Datum: the outer face of an actuator's rear cover; mm.
- Job: pass the screw's thrust from its bearings to the machine's rear pin, and carry the cover.
- Bearings: two side by side, 37 outside, 12 wide each, from 40 to 16 inside the datum. A cap with an M42 × 1.5 thread screws over them from the front, and its lip must clamp both outer rings.
- The screw's end and an 18 mm hexagon nut stand 7 behind the bearings and turn.
- Cover: 30.04 bore, 7.5 thick, with an O-ring 30 × 2 at its inner face; held by an M28 × 1.5 nut, 7 thick, outside.
- Pin: 12.7, crosswise, in a fork 26 wide.
- Load: 18,000 N push at rest; 1,700 N push and pull moving.
- Outdoors, wet. 20,000 a year.

This piece is round apart from the pin hole, and one end lives in mud. It is turned from stainless 303 bar, which cuts freely, and cross drilled 12.8 mm for the pin.

The neck's 37 mm bore is 23 mm deep for 24 mm of bearings. The rings stand 1 mm proud, so the cap's lip clamps them and not the neck. The 18 kN push lands on the shoulder behind the rings; the thin threaded neck sees only the clamping force and the 1,700 N pull. A 22 mm pocket behind clears the turning nut.

A shoulder and a 30 mm pilot locate the cover, with a relief behind the M28 thread. The stub is 25.4 mm, so it passes through the nut's thread and fits the fork. The push is tightest where it passes between the 22 mm pocket and the 30 mm pilot: 18,000 / 327 = 55 MPa. The pin presses on its hole with about the same.

The model, in build123d:

```python
"""Rear adapter. Z runs along its axis toward the pin; the cover's outer face, the datum, lies on z = 55.5."""

from build123d import *

BOSS_Z = 55.5
SEAT_Z = 48
PIN_D = 12.8  # for a 1/2 inch pin
RELIEF_W = 3
STUB_D, STUB_PIN, STUB_END = 25.4, 21.6, 13.4
BEARING_D, BEARING_W, BEARING_Z = 37, 12, 15.5  # 7301: one alone holds 19 kN at rest
CUP_M = 42
CUP_END = 12
PILOT_D = 30
REAR_M = 28
REAR_NUT_L = 7
LOCK_Z, NUT_ROOM_D, NUT_ROOM_L = BEARING_Z + 2 * BEARING_W, 22, 7.8
NECK_Z, NECK_END, THREAD_END, STUB_Z = BEARING_Z + 1, BEARING_Z + CUP_END + 1, BOSS_Z + REAR_NUT_L + 1.5, BOSS_Z + STUB_PIN + STUB_END
CUT = Mode.SUBTRACT


def turned(*points, mode=Mode.ADD):
    """A body of revolution about Z from (diameter, z) points."""
    with BuildSketch(Plane.XZ, mode=Mode.PRIVATE) as half:
        Polygon(*[(d / 2, z) for d, z in points], align=None)
    revolve(half.sketch, Axis.Z, mode=mode)


def groove(d, floor, z):
    return [(d, z), (floor, z), (floor, z + RELIEF_W), (d, z + RELIEF_W)]


with BuildPart() as adapter:  # both bearings sit in its neck
    turned((0, LOCK_Z + NUT_ROOM_L), (NUT_ROOM_D, LOCK_Z + NUT_ROOM_L), (NUT_ROOM_D, LOCK_Z), (BEARING_D, LOCK_Z), (BEARING_D, NECK_Z + 0.6), (BEARING_D + 0.6, NECK_Z),
           (CUP_M - 2, NECK_Z), (CUP_M, NECK_Z + 1), *groove(CUP_M, CUP_M - 2, NECK_END),
           (CUP_M, SEAT_Z - 0.5), (CUP_M - 1, SEAT_Z), (PILOT_D, SEAT_Z), (PILOT_D, BOSS_Z - RELIEF_W - 0.8), *groove(PILOT_D - 0.8, REAR_M - 2.2, BOSS_Z - RELIEF_W)[:3],
           (REAR_M, BOSS_Z), (REAR_M, THREAD_END - 1.3), (STUB_D, THREAD_END), (STUB_D, STUB_Z - 0.8), (STUB_D - 1.6, STUB_Z), (0, STUB_Z))
    with Locations((0, 0, BOSS_Z + STUB_PIN)):
        Cylinder(PIN_D / 2, 2 * STUB_D, rotation=(0, 90, 0), mode=CUT)

result = adapter.part
```
